A guitar pedal stands on this lid, which closes the box from below and comes off for battery changes; 20,000 a year are needed. Taking the centre of the seam as datum, the housing's rim is 111 × 61 mm with 4 mm corners and 1.7 mm walls, and its corner bosses reach 7 mm in from each side, with M3 threads at x ±51.5, y ±26.5 for countersunk screws 10 mm long with 5.5 mm heads. The battery and its snap lie within x 32 to 49.5 and y −25.6 to 28, reach 1.75 mm below the seam and rest on a 0.25 mm sheet, while a 500 N stamp at x 23.5 comes down through the walls to a hard, dry floor.

The lid has to pass the stamp from the walls to the floor, so it bears at its corners. I die cast it in zinc, 4 mm high up to the seam, with a 1.6 mm floor whose inner face lies 2 mm below the seam for sheet and battery.

Four pads, 8.2 × 15 mm, stand 0.4 mm proud. The nearer two take 182 N each, or 3.3 MPa on about 55 mm² of sole. The screws pass through the pads, and their heads sit 0.3 mm inside the soles, clear of the floor.

A lip 1.2 mm thick and 1.5 mm high locates the lid with 0.3 mm play and covers most of the seam against dust. It stops short of the battery's snap. The recesses for snap and battery corner are repeated at the other end, so the lid fits either way round. The price is 0.7 mm of metal beside two screw holes.

The model, in FreeCAD:

```python
"""Lid. A shallow tray on four corner pads, with a lip along each wall; the seam is z = 0. It fits either way round."""

import FreeCAD as App
import Part
from FreeCAD import Vector
from math import cos, radians, sin, sqrt, tan

length = 111
width = 61
lid_h = 4
corner_r = 4
box_draft = 1.5
foot_w, foot_h, foot_edge_r, lid_edge_r = 8.2, 0.4, 0.6, 0.8
wall = 1.7
lid_t = 1.6
inside_r = 0.8
boss_r, boss_blend, foot_l = 3, 1.8, 15
lip_t, lip_h, lip_play, lip_draft = 1.2, 1.5, 0.3, 5
screw_d = 3
screw_head_h = 1.65
screw_hole, countersink_d, screw_sunk = 3.4, 5.9, 0.3
switch_x = 23.5
case_l = 17
battery_t = 17.5
bay_w = 14
scallop_d = 9.5
scallop_cut = 0.5
scallop_angle = 37
floor_z = foot_h + lid_t
battery_x = switch_x + (case_l + battery_t) / 2
screw_x, screw_y = length / 2 - corner_r, width / 2 - corner_r
screw_places = [(-screw_x, -screw_y), (screw_x, -screw_y), (screw_x, screw_y), (-screw_x, screw_y)]
scallop_run = boss_r - scallop_cut + scallop_d / 2
scallop_at = (screw_x - scallop_run * cos(radians(scallop_angle)), scallop_run * sin(radians(scallop_angle)) - screw_y)


def section(outline, inset, z):
    """The wire of an outline at height z, moved in by inset. Its corners are square and run anticlockwise."""
    arcs = []
    for i, (corner, radius) in enumerate(outline):
        before = (corner - outline[i - 1][0]).normalize()
        after = (outline[(i + 1) % len(outline)][0] - corner).normalize()
        shift = inset * before.cross(after).z
        r = radius - shift if radius else 0
        point = corner + (after - before) * shift + Vector(0, 0, z)
        middle = point + (after - before) * (r * (1 - sqrt(0.5)))
        arcs.append((r, point - before * r, middle, point + after * r))
    edges = []
    last = arcs[-1][3]
    for r, start, middle, end in arcs:
        edges.append(Part.LineSegment(last, start).toShape())
        if r:
            edges.append(Part.Arc(start, middle, end).toShape())
        last = end
    return Part.Wire(edges)


def round_edge(body, z, radius):
    """Round the edges that lie at height z."""
    edges = [e for e in body.Edges if all(abs(v.Z - z) < 1e-6 for v in e.Vertexes)]
    return body.makeFillet(radius, edges)


def drafted(outline, height, angle, edge=0):
    """An outline extruded up or down from z = 0, with its sides leaning in and its far edge rounded."""
    lean = abs(height) * tan(radians(angle))
    body = Part.makeLoft([section(outline, 0, 0), section(outline, lean, height)], True, True)
    if edge:
        body = round_edge(body, height, edge)
    return body


def rounded_rect(size_x, size_y, radius=0):
    x, y = size_x / 2, size_y / 2
    return [(Vector(*p), radius) for p in ((-x, -y), (x, -y), (x, y), (-x, y))]


def room_outline(inset=0):
    """The inside of the box at its rim, round the four corner bosses."""
    reach = corner_r + boss_r
    x, y = length / 2 - wall - inset, width / 2 - wall - inset
    boss_x, boss_y = length / 2 - reach, width / 2 - reach
    boss = boss_r - inset
    return [
        (Vector(x, -boss_y), boss_blend),
        (Vector(x, boss_y), boss_blend),
        (Vector(boss_x, boss_y), boss),
        (Vector(boss_x, y), boss_blend),
        (Vector(-boss_x, y), boss_blend),
        (Vector(-boss_x, boss_y), boss),
        (Vector(-x, boss_y), boss_blend),
        (Vector(-x, -boss_y), boss_blend),
        (Vector(-boss_x, -boss_y), boss),
        (Vector(-boss_x, -y), boss_blend),
        (Vector(boss_x, -y), boss_blend),
        (Vector(boss_x, -boss_y), boss),
    ]


lip_inset = wall + lip_play + lip_t / 2
lip_short = 2 * (corner_r + boss_r + boss_blend + lip_play)
recess = screw_sunk + screw_head_h - (countersink_d - screw_d) / 2

# room for the battery's snap, at both ends
bay = drafted(rounded_rect(bay_w, width - 2 * wall, boss_blend), floor_z - lid_h, lip_draft, inside_r)
# room for the battery's corner, likewise
scallop_r = scallop_d / 2 + 0.1
scallop_h = lid_h - floor_z
scallop = Part.makeCone(scallop_r - scallop_h * tan(radians(lip_draft)), scallop_r, scallop_h, Vector(0, 0, -scallop_h))
scallop = round_edge(scallop, -scallop_h, inside_r)
foot = drafted(rounded_rect(foot_w, foot_l, corner_r), -lid_h, box_draft, foot_edge_r)

lid = drafted(rounded_rect(length, width, corner_r), foot_h - lid_h, box_draft, lid_edge_r)
# each foot takes the place of the tray's round corner, so that the corner is one face
corner = Part.makeBox(2 * corner_r, 2 * corner_r, lid_h, Vector(-corner_r, -corner_r, -lid_h))
for x in (-1, 1):
    for y in (-1, 1):
        lid = lid.cut(corner.translated(Vector(x * length / 2, y * width / 2, 0)))
        lid = lid.fuse(foot.translated(Vector(x * (length - foot_w) / 2, y * (width - foot_l) / 2, 0)))
lid = lid.removeSplitter()

lid = lid.cut(drafted(room_outline(lip_play + lip_t), floor_z - lid_h, lip_draft, inside_r))
for side in (-1, 1):
    lid = lid.cut(bay.translated(Vector(side * battery_x, 0, 0))).removeSplitter()
for side in (-1, 1):
    lid = lid.cut(scallop.translated(Vector(side * scallop_at[0], side * scallop_at[1], 0))).removeSplitter()

long_lip = drafted(rounded_rect(2 * (battery_x - lip_play) - bay_w, lip_t), lip_h, lip_draft)
short_lip = drafted(rounded_rect(lip_t, width - lip_short), lip_h, lip_draft)
for side in (-1, 1):
    lid = lid.fuse(long_lip.translated(Vector(0, side * (width / 2 - lip_inset), 0)))
    lid = lid.fuse(short_lip.translated(Vector(side * (length / 2 - lip_inset), 0, 0)))

for x, y in screw_places:
    for d, depth in ((countersink_d, recess), (screw_hole, lid_h)):
        hole = Part.makeCone(d / 2 + depth * tan(radians(lip_draft)), d / 2, depth, Vector(x, y, -lid_h))
        lid = lid.cut(hole)
    countersink = Part.makeCone(countersink_d / 2, 0, countersink_d / 2, Vector(x, y, recess - lid_h))
    lid = lid.cut(countersink)

result = lid.removeSplitter()
Part.show(result)
```
